- Rigid inside of the freely turning knob on a grater's crank.
- All lengths from the outer face of the crank's plastic boss. The boss is 12.8 mm wide there, and its flat face 11.8 mm.
- Inward: a plain hole, 7.46 mm at the mouth and 7.3 mm at its end, 7.5 mm deep. It opens into a recess at least 10.3 mm wide and 4 mm deep.
- An M4 washer (9 mm outside, 0.8 mm thick) and a 3.5 x 13 mm pan-head tapping screw hold the knob from that recess. It needs 0.3 mm of end play.
- Outward: a soft skin surrounds the core from 1.35 to 37.35 mm. Its three faces lie 6.1 mm from the axis at the start, 8.6 mm at 16 mm, 6.8 mm at 28 mm and 4.8 mm at 33 mm. The skin should stay about 2 mm thick at its thinnest and must not turn on the core.
- Load: 65 N sideways, 16 to 17 mm out, when the drum jams.
- It gets wet in washing.
- 100,000 a year.

The knob must spin in a plastic boss without grease, so the core is acetal, injection moulded. Its 7 mm spigot is 7.8 mm long, 0.3 mm more than the hole. The washer therefore clamps on the spigot's end and not on the boss. An 11 mm collar bears on the boss's outer face.

At the collar, a jam bends the spigot with 65 N x 16.2 mm = 1.05 N m. With the pilot hole taken off, that is about 32 MPa, which acetal bears. The pilot hole tapers around 2.8 mm and gives the screw about 12 mm of grip.

A solid core under the skin would be thick and sink in the mould. Instead, six round fins follow the knob's outline and keep the skin thin. Four lengthwise ribs join the fins, carry the hand's force to the stem and stop the skin from turning.

The model, in CadQuery:

```python
"""Knob core. x = 0 is where the skin starts, 1.35 mm outside the boss's outer face; x runs inward, toward the crank."""

import cadquery as cq

BOSS_R = 6.4
BOSS_L = 11.5
RECESS_L = 4
SPIGOT_D, KNOB_PLAY, COLLAR_R, COLLAR_L = 7, 0.3, 5.5, 1.2
FINS, FIN_T, STEM_R = ((5, 5.5), (10, 6.4), (15, 6.7), (20, 6.5), (25, 5.4), (30, 3.5)), 2.2, 1.5  # along, radius
PILOT_D = 2.8
SPIGOT_L = BOSS_L - RECESS_L + KNOB_PLAY


def turned(*outline):
    """A body of revolution about x, from (x, radius) corners."""
    return cq.Workplane("XZ").polyline(outline).close().revolve(360, (0, 0), (1, 0))


def finned_stem():
    """What lies inside the knob's skin, from x = 0. The fins keep the soft skin thin; four ribs carry the hand's force and key the skin."""
    outline = [(0, 0), (0, SPIGOT_D / 2)]
    for k, (along, r) in enumerate(FINS):
        before, after = (SPIGOT_D / 2 if n < 2 else STEM_R for n in (k, k + 1))
        outline += [(FIN_T / 2 + 0.2 - along, before), (FIN_T / 2 - 0.2 - along, r), (0.2 - FIN_T / 2 - along, r), (-FIN_T / 2 - 0.2 - along, after)]
    rib_pair = (
        cq.Workplane("YZ")
        .polyline([
            (0, -FIN_T / 2), (BOSS_R, 0.3 - FIN_T / 2), (BOSS_R, FIN_T / 2 - 0.3),
            (0, FIN_T / 2), (-BOSS_R, FIN_T / 2 - 0.3), (-BOSS_R, 0.3 - FIN_T / 2),
        ])
        .close()
        .extrude(-FINS[-1][0])
    )
    return (
        rib_pair.union(rib_pair.rotate((0, 0, 0), (1, 0, 0), 90))
        .intersect(turned((-FINS[0][0], 0), *[(-along, r - 0.8) for along, r in FINS], (-FINS[-1][0], 0)))
        .union(turned(*outline, (outline[-1][0], 0)))
    )


def make_knob_core():
    end, spigot, floor = COLLAR_L + SPIGOT_L, SPIGOT_D / 2, -FINS[1][0] + FIN_T / 2
    return (
        finned_stem()
        .union(turned((0, 0), (end, 0), (end, spigot), (COLLAR_L, spigot), (COLLAR_L, COLLAR_R), (0, COLLAR_R)))
        .cut(turned((floor, 0), (floor, PILOT_D / 2 - 0.1), (end, PILOT_D / 2 + 0.07), (end, 0)))
    )


result = make_knob_core()
```
